- A pivot that joins a drive link to a crank in a circuit breaker's mechanism. It stays fixed in the crank for life.
- Distances are from the crank's outer face, positive outwards.
- Crank: flat steel from 0 to −1.5 mm. Its 3.2 mm hole for the pivot is countersunk at 45° on both faces, 4.2 mm wide and 0.5 mm deep, so that one crank serves left and right. It turns just in front of a fixed plastic floor at −1.7 mm.
- Link: from 0.2 to 1.7 mm, with a 5.0 mm bore. It must swing freely, by up to about 40° at each operation.
- A fixed frame plate at 1.85 mm covers the pivot throughout its travel and keeps the link from sliding off.
- Load: up to 320 N from the link, square to the pivot's axis.
- Greased at assembly, indoors, not serviced.
- Needed: 120,000 a year.

The link needs a hard, smooth journal, and nothing may stand out behind the crank, where only 0.2 mm is free. A shoulder stud with its tail riveted flush does both.

The journal is 4.94 mm in diameter, 0.06 mm under the link's bore. It is 1.7 mm long, so it ends level with the link and 0.15 mm short of the frame plate. It needs no head, because that plate retains the link.

The tail is 3.2 mm in diameter and fills a 45° countersink, 4.2 mm wide and 0.5 mm deep, at the crank's inner face. The link's load acts 0.95 mm from the crank, and the tail is gripped from 0.5 mm inside it: 320 × 1.45 / 3.2 mm³ = 145 MPa in bending, which is modest.

Cold heading forms both diameters in one blow without chips. I use 16MnCr5 and case harden only the journal, because the link rubs on it at every operation and the tail must stay soft enough to rivet.

The part in OpenSCAD (millimetres):

```openscad
// Crank stud.

$fn = 96;

SHEET = 1.5;
CRANK_STUD = [5, 1.7, 3.2];  // diameter, length, hole
STUD_FLARE = 0.5;
STUD_PLAY = 0.06;

// Riveted flush.
module stud(d, length, hole) {
    r = (d - STUD_PLAY) / 2;
    rotate_extrude()
        polygon([
            [0, -SHEET],
            [hole / 2 + STUD_FLARE, -SHEET],
            [hole / 2, STUD_FLARE - SHEET],
            [hole / 2, 0],
            [r, 0],
            [r, length],
            [0, length]
        ]);
}

stud(CRANK_STUD[0], CRANK_STUD[1], CRANK_STUD[2]);
```
